This tube carries a 50 mm lens's glass and iris, sliding 6.46 mm forward without turning; 20,000 a year. Heights run forward from the camera's seating face at infinity: a sleeve at 4.4 to 14.7 drives it by a ten-start left-hand Tr44x15 (P1.5) thread; two 6 mm keys at 90° and 270°, radius 19.6 to 20.8, reach 6.4; the rear cell (39.95 pilot, M38.5x0.5) seats at 9.7; the 37.91 iris housing stops at 20.1, located by an M2x3 cone point set screw at 0° and 19, its 2 mm drive pin sweeping 150° to 210° at 16.3; glasses of 23.45, 23.45 and 26.95 start at 21.05, under an M33x0.5 retainer. A 42 bore aperture ring turns between 24 and 27.75, with a click at 180° and a 1.5 N m stop at 270°, and the filter ring (35 bore, M1.6 screws at radius 19, 90°, 215°, 325°) brings 100 N sideways at 35.7.

One piece keeps the glass, iris and thread on one axis, so the barrel is turned from 6061 aluminium, milled, drilled and black anodised. The 23.5 and 27 mm glass bores are cut in one chucking and leave 0.05 mm of play.

The helicoid is 17 mm long, so nearly 8 mm stays engaged at both ends of the travel. A 42 mm neck in front lies just below the thread root and lets the cutter run out. Under the roots 1.1 mm of wall remains.

The key slots are 6.1 mm wide, open at the rear and end at height 7, 0.6 mm beyond the keys. A web of about 1 mm separates the iris housing from the glass in front of it.

Outside, a 46 mm shoulder and a 41.9 mm journal carry the aperture ring. Blind radial holes take its click spring and an M2 stop, which sees about 71 N. The drive pin's slot runs 2° past each end, so the pin never acts as the stop.

The model, in FreeCAD:

```python
"""Lens barrel.

The origin is the middle of its rear face, 2.8 mm behind the camera's seating face at infinity, and +Z runs forward.
Z_ sizes and the heights in GLASS count from 12.3 mm behind the seating face.
"""

from math import asin, cos, radians, sin, sqrt, tan
import FreeCAD as App
import Part
from FreeCAD import Vector

PLAY = 0.05
FREE_PLAY = 0.1
RELIEF = 0.2
RELIEF_W = 0.9
FINE = 0.5  # pitch of the barrel threads
M16 = 1.6
M2 = 2
PITCH = {M16: 0.35, M2: 0.4}
CORE = {M16: 1.25, M2: 1.6}
SCREW_L = 4
TAP_OVER, DRILL_OVER, POINT = 0.6, 0.7, 0.3  # tap past the screw, drill past the tap, drill point per mm of diameter
STOP_L = 3.8
KEYS = (90, 270)
KEY_W = 6
KEY_SLOT_W = KEY_W + FREE_PLAY
Z_KEY_SLOT = 19.3
HELIX_D = 44
HELIX_PITCH = 1.5
STARTS = 10
HELIX_DEEP = 0.9
HELIX_ROOT = 0.48
HELIX_ANGLE = 30
LEAD = HELIX_PITCH * STARTS
LEAD_IN = 1
SET_D = M2
SET_L = 3
JOURNAL_D = 42
Z_HUB = 36.3
Z_FILTER = 40.2
NOTCH_DEEP = 0.25
BALL_D = 1.5
Z_BALL = 38.5
SPRING_HOLE_D = 1.6
SPRING_D = 1.4
SPRING_WIRE = 0.25
SPRING_L = 3.4
END_AT = 270
Z_END = 37.9
NOSE_D = 35
NOSE_R = 19
NOSE_SCREWS = (90, 215, 325)
Z_NOSE_SCREW = 41.4
FRONT_THREAD, Z_FRONT_FLOOR, Z_BARREL_TOP = 33, 43, 45.9
FRONT_D, MIDDLE_D, REAR_D = 27, 23.5, 28
GLASS = {1: (FRONT_D, (46.8, 30, None), (43, 90, 25.2)),  # n 1.773
         2: (MIDDLE_D, (42.8, 18.1, None), (38.9, 38, 21.8)),  # n 1.773
         3: (MIDDLE_D, (37.5, 59, None), (36.5, 15.3, 18.6)),  # n 1.785
         4: (MIDDLE_D, (23.6, -54, 20), (22.1, 23.5, None)),  # n 1.581, cemented to the next
         5: (MIDDLE_D, (22.1, 23.5, None), (16.4, -37.2, None)),  # n 1.883
         6: (REAR_D, (11.9, -17.5, 24), (10.7, -27.1, None))}  # n 1.883
Z_FRONT_STEP = 38.8
Z_BARREL, Z_HELIX_TOP, Z_COLLAR, Z_SHOULDER, Z_WEB, BARREL_D, SHOULDER_D, WEB_BORE = 9.5, 26.5, 29.4, 35.3, 32.4, 43, 46, 18
BARREL_BORE = 40
CELL_THREAD = 38.5
Z_CELL_SEAT = 22
Z_CELL_THREAD = 25.3
HOUSING_D = CELL_THREAD - 1.08 * FINE  # bored in one cut with that thread's core
LOCK_AT = 0
Z_LOCK = 31.3
DRIVE_AT = 150
Z_DRIVE = 28.6
DRIVE_D = 2
DRIVE_SLOT_W = 2.5
IRIS_THROW = 60
OVERRUN = 2  # degrees that the drive pin's slot runs on past both stops


def polar(r, angle, z=0):
    return Vector(r * cos(radians(angle)), r * sin(radians(angle)), z)


def glass_z(number, side, d):
    """Height of an element's front (1) or rear (2) face at diameter d."""
    vertex, radius, land = GLASS[number][side]
    return vertex - radius * (1 - sqrt(1 - (min(d, land or d) / 2 / radius) ** 2))


def seat(number, side, *diameters):
    return [(d, glass_z(number, side, d)) for d in diameters]


def wall(d, *heights):
    return [(d, z) for z in heights]


BALL_AT = DRIVE_AT + IRIS_THROW / 2
BALL_R = JOURNAL_D / 2 + NOTCH_DEEP - BALL_D / 2
SPRING_R = BALL_R - sqrt(BALL_D ** 2 - (SPRING_D - 2 * SPRING_WIRE) ** 2) / 2 - SPRING_L
SPRING_HOLE_DEEP = JOURNAL_D / 2 - SPRING_R - POINT * (SPRING_HOLE_D - SPRING_D)
NOSE_HOLES = [polar(NOSE_R, angle, Z_FILTER - Z_BARREL) for angle in NOSE_SCREWS]
STOP_TAP = STOP_L + TAP_OVER
NOSE_TAP = Z_FILTER - Z_NOSE_SCREW + SCREW_L + TAP_OVER
END_R = (JOURNAL_D - FREE_PLAY) / 2
BARREL = ([(HELIX_D - 2 * LEAD_IN, Z_BARREL)] + wall(HELIX_D, Z_BARREL + LEAD_IN, Z_HELIX_TOP - LEAD_IN) + wall(HELIX_D - 2 * LEAD_IN, Z_HELIX_TOP, Z_COLLAR)
          + wall(BARREL_D, Z_COLLAR, Z_SHOULDER) + wall(SHOULDER_D, Z_SHOULDER, Z_HUB) + wall(JOURNAL_D - FREE_PLAY, Z_HUB, Z_FILTER) + wall(NOSE_D - PLAY, Z_FILTER, Z_BARREL_TOP),
          wall(BARREL_BORE, Z_BARREL, Z_CELL_SEAT) + wall(CELL_THREAD, Z_CELL_SEAT, Z_CELL_THREAD) + wall(CELL_THREAD + RELIEF, Z_CELL_THREAD, Z_CELL_THREAD + RELIEF_W)
          + wall(HOUSING_D, Z_CELL_THREAD + RELIEF_W, Z_WEB) + wall(WEB_BORE, Z_WEB, Z_WEB + 0.4) + seat(3, 2, WEB_BORE + 1, MIDDLE_D)
          + [(MIDDLE_D, Z_FRONT_STEP)] + wall(FRONT_D, Z_FRONT_STEP, Z_FRONT_FLOOR)
          + wall(FRONT_THREAD + RELIEF, Z_FRONT_FLOOR, Z_FRONT_FLOOR + RELIEF_W) + wall(FRONT_THREAD, Z_FRONT_FLOOR + RELIEF_W, Z_BARREL_TOP))


def turned(outline):
    """Revolves an outline of (diameter, height) corners about Z."""
    points = [Vector(d / 2, 0, z) for d, z in outline]
    face = Part.Face(Part.makePolygon(points + points[:1]))
    return face.revolve(Vector(0, 0, 0), Vector(0, 0, 1), 360)


def radial(angle, r, z):
    """A placement at radius r that faces outward, its y upward."""
    return App.Placement(polar(r, angle, z),
                         App.Rotation(polar(1, angle + 90), Vector(0, 0, 1), polar(1, angle)))


def cutter(*outline):
    """What a drill or tap takes away below z = 0."""
    return turned([*outline, (0, 0)])


def drilled(d, deep):
    return cutter((0, -deep - POINT * d), *wall(d, -deep, 0))


def tapped(d, deep):
    return cutter((0, -deep - DRILL_OVER - POINT * CORE[d]), *wall(CORE[d], -deep - DRILL_OVER, -deep), *wall(d, -deep, 0))


def mouth(d):
    """Opens a tapped hole for the plain neck of its screw."""
    return drilled(d + PLAY, 2 * PITCH[d])


def placed(tool, placement):
    tool.Placement = placement
    return tool


def slot(length, width, height):
    r = width / 2
    x = length / 2 - r
    outline = [Part.LineSegment(Vector(-x, -r, 0), Vector(x, -r, 0)),
               Part.Arc(Vector(x, -r, 0), Vector(x + r, 0, 0), Vector(x, r, 0)),
               Part.LineSegment(Vector(x, r, 0), Vector(-x, r, 0)),
               Part.Arc(Vector(-x, r, 0), Vector(-x - r, 0, 0), Vector(-x, -r, 0))]
    return Part.Face(Part.Wire([c.toShape() for c in outline])).extrude(Vector(0, 0, height))


def helix_groove(root_r, outward, z):
    """One start of the helicoid, two turns long from height z."""
    flare = HELIX_ROOT / 2 + tan(radians(HELIX_ANGLE / 2))
    path = Part.Wire(Part.makeLongHelix(LEAD, 2 * LEAD, root_r, 0, True).Edges)
    profile = Part.makePolygon([Vector(root_r, 0, -HELIX_ROOT / 2), Vector(root_r + outward, 0, -flare),
                                Vector(root_r + outward, 0, flare), Vector(root_r, 0, HELIX_ROOT / 2),
                                Vector(root_r, 0, -HELIX_ROOT / 2)])
    solid = path.makePipeShell([profile], True, True)
    if solid.Volume < 0:
        solid.reverse()
    return solid.translated(Vector(0, 0, z))


def drive_slot_l(d):
    return d * sin(radians(IRIS_THROW / 2 + OVERRUN) + asin(DRIVE_D / d))


groove = helix_groove(HELIX_D / 2 - HELIX_DEEP, 1, 2 * HELIX_PITCH - LEAD)

barrel = turned(BARREL[0] + BARREL[1][::-1]).translated(Vector(0, 0, -Z_BARREL))
for hole in NOSE_HOLES:
    barrel = barrel.cut(tapped(M16, NOSE_TAP).translated(hole))

lock_hole = Part.makeCylinder(SET_D / 2, SET_L + 1, polar(BARREL_D / 2, LOCK_AT, Z_LOCK - Z_BARREL), polar(-1, LOCK_AT))
drive_slot = placed(slot(drive_slot_l(BARREL_D), DRIVE_SLOT_W, BARREL_D), radial(BALL_AT, 0, Z_DRIVE - Z_BARREL))
spring_hole = placed(drilled(SPRING_HOLE_D, SPRING_HOLE_DEEP), radial(BALL_AT, JOURNAL_D / 2, Z_BALL - Z_BARREL))
end_plane = radial(END_AT, END_R, Z_END - Z_BARREL)
barrel = (barrel.cut(lock_hole).cut(drive_slot).cut(spring_hole)
          .cut(placed(tapped(M2, STOP_TAP), end_plane))
          .cut(placed(mouth(M2), end_plane)))

key_slot = (Part.makeBox(2 * HELIX_D, KEY_SLOT_W, Z_KEY_SLOT - Z_BARREL, Vector(-HELIX_D, -KEY_SLOT_W / 2, 0))
            .rotated(Vector(0, 0, 0), Vector(0, 0, 1), KEYS[0]))
barrel = barrel.cut(key_slot)

barrel = barrel.cut([groove.rotated(Vector(0, 0, 0), Vector(0, 0, 1), 360 / STARTS * k) for k in range(STARTS)])

result = barrel
Part.show(result)
```
